This lid closes the gear train on one side of a robot's wrist and keeps its oil in. Datum: tilt axis and the housing's flat side; sizes in mm.

- The flat side is rounded at 66 radius about the tilt axis and runs back to 228, 132 high, with back corners of 44 radius. A 1 mm gasket lies on it. Oil comes in through a 7 mm hole in this side, 112 behind the axis and 50 above it.
- Inside, close to the housing: a round reducer flange, 105 across, on the axis, cut flat 50 behind it; and a motor plate from 51 to 214 behind the axis, 92 wide with corners of 24 radius. Both are 10 high with their screws.
- Above them, up to 24 high: gears of 52.5 across at 0 and 180 behind the axis, and of 67.5 at 57.5 and 122.5.
- The wrist reaches into machines: keep the lid under 40 high, with no sharp edges.
- Knocks, coolant spray, IP67.
- 800 a year.

The lid gets knocked and holds oil, so I cast it in A356 rather than mould it. In sand, a shell 31 mm high with sloping sides leaves the mould easily, and the slope also takes the bulk off the wrist's edges. Over the tilt axis a round cap stands 4 mm higher.

The roof is 5 mm thick. Its inside is 26 mm above the rim and leaves nearly 3 mm over the tallest gear end.

The rim is a compromise between sealing width and room. At 12 mm it takes M4 screws down its middle, yet it must pass the oil hole by 0.5 mm, the reducer by 1.5 mm and the motor plate by 2 mm. A cast wall isn't that exact, so the rim's inside is milled 10 mm deep along with its face. Eight M4 screws sit in counterbores, 6 mm above the gasket. The lid is tumbled and painted.

CAD program (build123d, mm):

```python
"""Right wrist cover.

z runs outward along the tilt axis (axis 5), and x points forward, so "behind" is -x.
z = 0 is the rim's face, which the squeezed gasket holds 0.8 off the housing's flat side.
"""

import math
from dataclasses import dataclass
from functools import cache
from build123d import *

PITCH = {3: 0.5, 4: 0.7, 5: 0.8, 6: 1, 8: 1.25, 10: 1.5, 12: 1.75, 14: 2, 16: 2}
CLEAR = {3: 3.4, 4: 4.5, 5: 5.5, 6: 6.6, 8: 9, 10: 11, 12: 13.5, 16: 18.5}
TOP = Plane.XY  # x, y; z
UNDER = Plane((0, 0, 0), (1, 0, 0), (0, 0, -1))  # x, -y; -z


def polar(radius, angle, at=(0, 0)):
    return at[0] + radius * math.cos(math.radians(angle)), at[1] + radius * math.sin(math.radians(angle))


def grid(us, vs):
    return [(u, v) for u in us for v in vs]


def oblong(u0, u1, v0, v1, radius=0):
    return [(u0, v0, radius), (u1, v0, radius), (u1, v1, radius), (u0, v1, radius)]


def centred(width, height, radius=0, at=(0, 0)):
    return oblong(at[0] - width / 2, at[0] + width / 2, at[1] - height / 2, at[1] + height / 2, radius)


WRIST_R = 66
WRIST_CORNER = 44
RIGHT_COVER_BACK = -228
RIGHT_COVER_H = 31
WRIST_RIM = 12
WRIST_COVER_SEAT = 6
RIM_STOCK, RIM_DEPTH = 2, 10  # inside the right cover's rim, which is milled 2 clear of the motor plate


def round_the_cover(back, sides, inset=WRIST_RIM / 2):
    r = WRIST_R - inset
    return [polar(r, a) for a in (-75, 0, 75)] + grid(sides, (-r, r)) + [(back + inset, 0)]


RIGHT_COVER_SCREWS = round_the_cover(RIGHT_COVER_BACK, (-80, -165))


def outline(points):
    """A sketch through corners (u, v); a third number rounds that corner."""
    if not isinstance(points, list):
        return points
    if sum(a[0] * b[1] - a[1] * b[0] for a, b in zip(points, points[1:] + points[:1])) < 0:
        points = points[::-1]
    with BuildSketch() as sketch:
        Polygon(*[p[:2] for p in points], align=None)
        for p in points:
            if p[2:] and p[2]:
                fillet(sketch.vertices().sort_by_distance((p[0], p[1], 0))[0], p[2])
    return sketch.sketch


def slab(plane, points, start, end, mode=Mode.ADD):
    """Extrudes an outline between two heights over the plane."""
    extrude(plane.offset(start) * outline(points), end - start, dir=plane.z_dir, mode=mode)


def turned(plane, profile, at=(0, 0), mode=Mode.ADD):
    """Revolves corners (radius, height) about the plane's normal."""
    centre = plane.from_local_coords((*at, 0))
    revolve(Plane(centre, plane.x_dir, -plane.y_dir) * outline(profile), Axis(centre, plane.z_dir), mode=mode)


def tapered(plane, levels, edge=0, mode=Mode.ADD):
    """Lofts straight through (height, outline) levels, and rounds the last one's edge."""
    with BuildPart() as lofted:
        loft([Plane.XY.offset(h) * outline(points) for h, points in levels], ruled=True)
        if edge:
            fillet(lofted.faces().sort_by(Axis.Z)[-1].edges(), edge)
    add(plane * lofted.part, mode=mode)


@dataclass
class Facing:
    """A flat face, open all round."""
    size: tuple
    top: float
    floor: float
    at: tuple = (0, 0)

    def sweep(self, plane):
        slab(plane, centred(*self.size, 0, self.at), self.floor, self.top)


@dataclass
class Pocket:
    """A pocket, window or pad with round corners."""
    size: tuple
    top: float
    floor: float
    at: tuple = (0, 0)
    radius: float = 11

    def sweep(self, plane):
        slab(plane, centred(*self.size, self.radius, self.at), self.floor, self.top)


@dataclass
class Holes:
    """Drilled, reamed or tapped holes. sink: diameter and floor of a counterbore or spot face."""
    points: list
    d: float
    top: float
    floor: float
    kind: str = "drill"
    sink: tuple = None
    pitch: float = None
    point: float = 140

    @property
    def lead(self):
        return self.pitch or PITCH[self.d]

    @property
    def pilot(self):
        """Diameter and floor of the drilled hole."""
        if self.kind == "tap":
            return round(self.d - self.lead + 0.01, 1), self.floor - 2 * self.lead
        return (self.d - 0.2, self.floor - 1) if self.kind == "ream" else (self.d, self.floor)

    def sweep(self, plane):
        d, floor = self.pilot
        profile = [(0, floor - d / 2 / math.tan(math.radians(self.point / 2))), (d / 2, floor)]
        if self.kind != "drill":
            profile += [(d / 2, self.floor), (self.d / 2, self.floor)]
        if self.sink:
            profile += [(self.d / 2, self.sink[1]), (self.sink[0] / 2, self.sink[1])]
        with BuildPart() as hole:
            turned(TOP, profile + [(profile[-1][0], self.top + 0.5), (0, self.top + 0.5)])
        with Locations(*[plane.location * Pos(u, v) for u, v in self.points]):
            add(hole.part)


def machine(sides):
    for plane, features in sides:
        with BuildPart() as chips:
            for feature in features:
                feature.sweep(plane)
        add(chips.part, mode=Mode.SUBTRACT)


def cheek_corners(back, inset=0):
    """The wrist's side outline: round about axis 5, square with round corners at the back."""
    r = WRIST_R - inset
    return [(r, -r, r - 1), (r, r, r - 1), (back + inset, r, WRIST_CORNER - inset), (back + inset, -r, WRIST_CORNER - inset)]


@cache
def right_cover_skin():
    back = RIGHT_COVER_BACK
    with BuildPart() as skin:
        tapered(TOP, [(-2, cheek_corners(back)), (8, cheek_corners(back, 0.4)), (RIGHT_COVER_H, cheek_corners(back, 20))], 5)
        turned(TOP, [(0, 20), (35, 20), (33, RIGHT_COVER_H + 4, 2), (0, RIGHT_COVER_H + 4)])  # cap over axis 5
    return skin.part


def right_cover_room():
    with BuildPart() as room:
        tapered(TOP, [(h, cheek_corners(RIGHT_COVER_BACK, inset)) for h, inset in ((-2, WRIST_RIM + RIM_STOCK), (16, WRIST_RIM + RIM_STOCK + 0.6), (RIGHT_COVER_H - 5, 22))], 3)
    return room.part


def rim_face(back):
    return Facing((WRIST_R - back + 4, 2 * WRIST_R + 4), 2.5, 0, ((WRIST_R + back) / 2, 0))


def inside_rim(start, end, corner):
    return Pocket((end - start, 2 * (WRIST_R - WRIST_RIM)), 0.5, -RIM_DEPTH, ((start + end) / 2, 0), corner - WRIST_RIM)


RIGHT_COVER_CUTS = [(UNDER, [rim_face(RIGHT_COVER_BACK), inside_rim(RIGHT_COVER_BACK + WRIST_RIM, 0, WRIST_CORNER), inside_rim(-90, WRIST_R - WRIST_RIM, WRIST_R - 1)]),
                    (TOP, [Holes(RIGHT_COVER_SCREWS, CLEAR[4], RIGHT_COVER_H, -0.5, sink=(7.5, WRIST_COVER_SEAT))])]

with BuildPart() as cover:
    add(right_cover_skin())
    add(right_cover_room(), mode=Mode.SUBTRACT)
    machine(RIGHT_COVER_CUTS)

result = cover.part
```
